The dispensing chip hangs by magnets under the arm's left forearm. This part carries air from four hoses to the chip. Datum: wrist axis; x towards the wrist, y sideways; z up from the chip's top face.

- Chip ports: x -14, y ±1.7 and ±5.1. Each has a silicone lip seal, 2.9 long with a 2.8 foot, to be shortened 0.5.
- Hoses: on steel tubes, 1.2 outside, 8 long, coming from the elbow's side.
- Magnets: two 5 x 2 at (-21,±3.6), 0.1 above the chip.
- Forearm: flat web at z 5.5; its pocket reaches from x -26.2 to -5.5 and is 15.6 wide, open at both sides. M2 screws come down at (-9,0.6) and (-9,5.3).
- Pipette tip: in a 6 mm socket at (-8,-5.1). The head rises, then moves off towards +y.

Air: +60 to -35 kPa in use, 1 bar at most. Leaving a dock pulls with 7 N. 300 a year.

Four air ways, four seals and two magnets share a space 5.5 mm high, so walls decide everything. I mill the block from aluminium 6061, which holds M2 threads and thin walls, and plate it.

It is 20.4 x 15.6 x 5.5 mm and fills the pocket up to the web. The seals sit in 2.5 mm bores, 2.4 deep: the 2.8 foot wedges itself in, and 0.5 mm of lip stands out for the chip to press. At 3.4 mm pitch this leaves 0.9 mm between seats.

The air ways are 1 mm holes drilled from the elbow's end at z 3.6, with 1.25 mm mouths, 4 deep, where the tubes are glued. That height leaves 0.9 mm over the magnets' seats, which are 2.1 deep, and 1.3 mm above.

A notch 6.8 mm wide round the tip's socket opens to the side, so the head can leave a parked chip with its tip standing. The seats are cut from below and the air ways drilled in a jig.

CAD program (CadQuery, mm):

```python
"""Port block."""

import cadquery as cq

ELBOW_H = 9
FORE_W = 15.6
CHIP_L = 26
CELL_X, CELL_PITCH = -14, 3.4
CELLS = [(CELL_X, (k - 1.5) * CELL_PITCH) for k in range(4)]  # inlet valve, large and small diaphragm, outlet valve
INLET = (-8, CELLS[0][1])
MAGNETS = [(0, 0), (-21, -3.6), (-21, 3.6)]
MAGNET_SEAT = (5.2, 2.1)
BLOCK_FRONT, BLOCK_T, BLOCK_SCREWS, PORT_Z = -5.6, 5.5, [(-9, 0.6), (-9, 5.3)], 3.6
STUB_SEAT = 1.25
STUB_L = 8
SEAL_SEAT = (2.5, 2.4)
SOCKET_D = 6


def bores(plane, points, d, depth):
    return plane.pushPoints(points).circle(d / 2).extrude(depth)


def inlet_notch():
    """Open to the side, so that the head can leave a docked chip's socket and tip."""
    width = SOCKET_D + 0.8
    return (
        cq.Workplane("XY")
        .center(INLET[0], INLET[1] - 3)
        .slot2D(2 * 3 + width, width, 90)
        .extrude(ELBOW_H, both=True)
    )


bottom = cq.Workplane("XY")
rear_end = cq.Workplane("YZ", origin=(-CHIP_L, 0, 0))
ports = [(y, PORT_Z) for _, y in CELLS]

block = (
    cq.Workplane("XY", origin=(-CHIP_L, 0, 0))
    .box(CHIP_L + BLOCK_FRONT, FORE_W, BLOCK_T, centered=(False, True, False))
    .cut(inlet_notch())
    .cut(bores(bottom, CELLS, *SEAL_SEAT))
    .cut(bores(bottom, CELLS, 1, PORT_Z + 0.8))
    .cut(bores(rear_end, ports, STUB_SEAT, STUB_L / 2))
    .cut(bores(rear_end, ports, 1, CHIP_L + CELL_X))
    .cut(bores(bottom, MAGNETS[1:], *MAGNET_SEAT))
    .faces(">Z")
    .workplane(origin=(0, 0, 0))
    .pushPoints(BLOCK_SCREWS)
    .hole(2)
)

result = block
```
